Six of these hold the two main steel plates of an indoor delivery robot apart, so 18,000 are needed a year. The lower plate is 4 mm thick and the upper one 3 mm, and their facing sides must stay 96 mm apart. Both have 5.5 mm holes in line, and M5 x 12 button-head screws come in from outside.

The upper body and its load rest on the upper plate. If the robot rocks on to one corner, a single post may take 500 N. Fitters place them by hand on the upturned upper plate, and shouldn't have to look which end is which.

The length is the only size that must be right, as it keeps the plates parallel. Drawn 6061-T6 bar needs no work on its outside, so the lathe only faces both ends to 96 mm and taps them.

A diameter of 14 mm leaves 4.5 mm of metal round the M5 thread. It also gives the plate a broad seat: between the 5.5 mm hole and the end's 0.5 mm chamfer there are about 109 mm², so 500 N presses with less than 5 MPa.

The screws reach 8 mm in through the lower plate and 9 mm through the upper. I tap 12 mm deep, so that they never bottom before they clamp. Both ends are the same, and the post goes in either way up.

The model, in CadQuery:

```python
"""Chassis post."""

import cadquery as cq

CASTOR_H = 100
BASE_T = 4
SHELF_TOP = CASTOR_H + BASE_T
DECK_Z = 200
POST_D, POST_THREAD = 14, 12
length = DECK_Z - SHELF_TOP
thread_depth = POST_THREAD if length > 3 * POST_THREAD else length / 2

post = (
    cq.Workplane("XY")
    .circle(POST_D / 2)
    .extrude(length)
    .edges("%CIRCLE")
    .chamfer(0.5)
    .faces(">Z")
    .workplane()
    .hole(2 * 2.5, thread_depth)
    .faces("<Z")
    .workplane()
    .hole(2 * 2.5, thread_depth)
)

result = post
```
